This piston drives a clamp's rod in a 32 mm bore, at 6 bar from either side, 50 mm a stroke. Measure from its front face, y = 0, with −y to the rear.

The 12 mm rod ends in a shoulder at y = 0, then a neck 6.2 mm in diameter and an M8 thread from −2.5 to −14.5. Air must not leak along that thread; a 6 × 1.5 mm O-ring is in stock. Also in stock are a double-acting seal, 32 × 23 × 2.85 mm, and a split guide band, 32 × 29 × 3 mm. A 3 mm thick rubber bumper with a 13.6 mm hole must stay on the rear. In the open position it rests on the bore's floor, over a recess 22 mm wide and 2.2 mm deep.

When closed, a 2.2 mm air hole in the bore's wall is centred 1 mm behind the front face and must stay open. The piston has to be tightened on the rod from its front. We build 1,500 a year.

The pressure load is only 483 N, so 6061-T6 is enough, and the guide band keeps it off the bore. It is turned and tapped in one chucking, so the grooves run true to the thread.

The body is 31.6 mm in diameter and 11.5 mm long, just enough for the band groove in front and the seal groove behind. The first 1.5 mm is reduced to 26 mm, so air from the wall hole reaches the front face when the piston is closed.

At the mouth of the thread, an 8.6 mm counterbore, 2.5 mm deep, holds the O-ring under the rod's shoulder. Behind, a 14 mm hub stretches the bumper's hole slightly, and a 15.6 mm lip keeps it on. The hub is 4 mm long, so it dips 1 mm into the recess and stays 1.2 mm off its floor. It also lengthens the thread. Two 3 mm holes at 19 mm pitch take a pin spanner.

The model, in CadQuery:

```python
"""Piston. Its front face is y = 0. An O-ring seals the rod's thread, a lip keeps the bumper on, and two holes take a pin spanner"""

import math
import cadquery as cq

DRILL_POINT = 140
LEAD_IN = 0.3
ROD_THREAD = 8
ROD_RELIEF_W = 2.5
PISTON_D, PISTON_L, PISTON_NOSE_D, PISTON_NOSE_L, PISTON_HUB_D, PISTON_HUB_L = 31.6, 11.5, 26, 1.5, 14, 4
PISTON_LIP_D = 15.6
PISTON_RING_SEAT_D = 8.6
BAND_GROOVE_W = 3.15
BAND_GROOVE_D = 29
BAND_AT = 4.1
SEAL_GROOVE_W = 3
SEAL_GROOVE_D = 23
SEAL_AT = 8.6
SPANNER_HOLE, SPANNER_HOLE_DEPTH, SPANNER_PITCH = 3, 3, 19
BUMPER_T = 3


def half_section(points):
    """The sketch of a round piece, from points (diameter, along the axis)."""
    return cq.Workplane("XY").polyline([(d / 2, along) for d, along in points]).close()


def point_of(d):
    """Height of a drill's point."""
    return d / 2 / math.tan(math.radians(DRILL_POINT / 2))


def drilling(d, depth):
    """What a hole takes away under y = 0: d to the depth, and the point."""
    return half_section([(0, 0), (d, 0), (d, -depth), (0, -depth - point_of(d))]).revolve(360, (0, 0, 0), (0, 1, 0))


def groove(d, floor, middle, width):
    """The four corners of a groove, toward the falling axis."""
    return [(d, middle + width / 2), (floor, middle + width / 2), (floor, middle - width / 2), (d, middle - width / 2)]


c, lip, hub_end = LEAD_IN, -PISTON_L - BUMPER_T, -PISTON_L - PISTON_HUB_L
piston = half_section([
    (ROD_THREAD, -ROD_RELIEF_W), (PISTON_RING_SEAT_D, -ROD_RELIEF_W), (PISTON_RING_SEAT_D, -c), (PISTON_RING_SEAT_D + 2 * c, 0),
    (PISTON_NOSE_D, 0), (PISTON_NOSE_D, -PISTON_NOSE_L), (PISTON_D, -PISTON_NOSE_L),
    *groove(PISTON_D, BAND_GROOVE_D, -BAND_AT, BAND_GROOVE_W), *groove(PISTON_D, SEAL_GROOVE_D, -SEAL_AT, SEAL_GROOVE_W),
    (PISTON_D, -PISTON_L + c), (PISTON_D - 2 * c, -PISTON_L), (PISTON_HUB_D, -PISTON_L),
    (PISTON_HUB_D, lip), (PISTON_LIP_D, lip), (PISTON_LIP_D, hub_end + 2 * c), (PISTON_LIP_D - 4 * c, hub_end), (ROD_THREAD, hub_end),
]).revolve(360, (0, 0, 0), (0, 1, 0))

spanner_hole = drilling(SPANNER_HOLE, SPANNER_HOLE_DEPTH)
for side in (1, -1):
    piston = piston.cut(spanner_hole.translate((side * SPANNER_PITCH / 2, 0, 0)))

result = piston
```
